- Job: the visible band and rear rim of a round, double-sided mirror head. It holds the contents and hangs on two pivots.
- Datum: the head's centre; z runs toward the rear face.
- Contents: a plastic ring and two light diffusers, 228.2 mm across. The rear diffuser meets the rim at z = 17 and must show out to 110 mm radius.
- Pivots: on the x axis, two nylon bushings with shanks 10 mm across and two flats, 8 mm apart, facing ±y. Their flanges are hollowed to a radius of 115 mm and rest on the band.
- Front: a thin closing ring, its skirt ending at z = −14, is rolled inward after filling. It must not pull off.
- Room: 122 mm radius round the datum.
- Loads: 50 N across each shank, 105 N inward on a flange.
- Bathroom steam. 50,000 a year.

Thin, round and visible at this volume means a drawn part: 0.61 mm DC01 steel, nickel-plated, brushed and lacquered. The bushings' flanges set the outer radius of 115 mm.

The rear rim is a narrow lip, open inside a radius of 110 mm. It rises outward at 18° to a 2 mm corner, so the lit border lies in a shallow dish, and it bears on the diffuser from outside.

At the front the last 2.5 mm of the band flares out by 12°. The edge stands about 0.5 mm proud, and the closing ring is rolled in behind it. No screws are needed, and the flare has no undercut for the press.

The pivot holes are 10.2 mm across with flats 8.2 mm apart, so the bushings turn with the head. On a flat, 50 N gives 50/(6 × 0.61) = 14 MPa. They are pierced last, so that drawing cannot distort them.

The model, in FreeCAD:

```python
"""Frame."""

import FreeCAD as App
import Part
from FreeCAD import Vector
from math import cos, radians, sqrt, tan

PLAY = 0.2
HEAD_R = 115
SEAM_Z = 14
RIM_R, RIM_Z, RIM_CORNER, RIM_SLOPE = 110, 17, 2, 18
FRAME_T, BEZEL_LAP, FLARE = 0.61, 2.5, 12  # the frame's edge flares, and the bezel is crimped in behind it
FLANGE_T = 2
FACE_X = HEAD_R + FLANGE_T
SHANK_D = 10
SHANK_FLATS = 8


def shank(play=0):
    """The pin bushing's section: round, with two flats that carry the friction torque."""
    r = (SHANK_D + play) / 2
    y = (SHANK_FLATS + play) / 2
    z = sqrt(r**2 - y**2)
    a, b = Vector(-FACE_X, y, z), Vector(-FACE_X, -y, z)
    c, d = Vector(-FACE_X, -y, -z), Vector(-FACE_X, y, -z)
    section = Part.Wire([
        Part.Arc(a, Vector(-FACE_X, 0, r), b).toShape(),
        Part.LineSegment(b, c).toShape(),
        Part.Arc(c, Vector(-FACE_X, 0, -r), d).toShape(),
        Part.LineSegment(d, a).toShape(),
    ])
    return Part.Face(section).extrude(Vector(2 * FACE_X, 0, 0))


slope, lip = tan(radians(RIM_SLOPE)), RIM_Z + FRAME_T / cos(radians(RIM_SLOPE))
inner_r = HEAD_R - FRAME_T
flare_r = HEAD_R + BEZEL_LAP * tan(radians(FLARE))

# heights of the sharp corners, outside and inside the sheet
top_out = lip + (HEAD_R - RIM_R) * slope
top_in = RIM_Z + (inner_r - RIM_R) * slope
seam_in = -SEAM_Z - FRAME_T * tan(radians(FLARE / 2))

FRAME = [
    (RIM_R, lip),
    (HEAD_R, top_out),
    (HEAD_R, -SEAM_Z),
    (flare_r, -SEAM_Z - BEZEL_LAP),
    (flare_r - FRAME_T / cos(radians(FLARE)), -SEAM_Z - BEZEL_LAP),
    (inner_r, seam_in),
    (inner_r, top_in),
    (RIM_R, RIM_Z),
]

profile = Part.makePolygon([Vector(x, 0, z) for x, z in FRAME + FRAME[:1]])
frame = Part.Face(profile).revolve(Vector(0, 0, 0), Vector(0, 0, 1), 360)

# the inner rim corner goes first: the outer round would cut through it while it is sharp
for z, radius in [
    (top_in, RIM_CORNER - FRAME_T),
    (top_out, RIM_CORNER),
    (seam_in, RIM_CORNER + FRAME_T),
    (-SEAM_Z, RIM_CORNER),
]:
    corner = [e for e in frame.Edges if isinstance(e.Curve, Part.Circle) and abs(e.CenterOfMass.z - z) < 1e-3]
    frame = frame.makeFillet(radius, corner)

result = frame.cut(shank(PLAY))
Part.show(result)
```
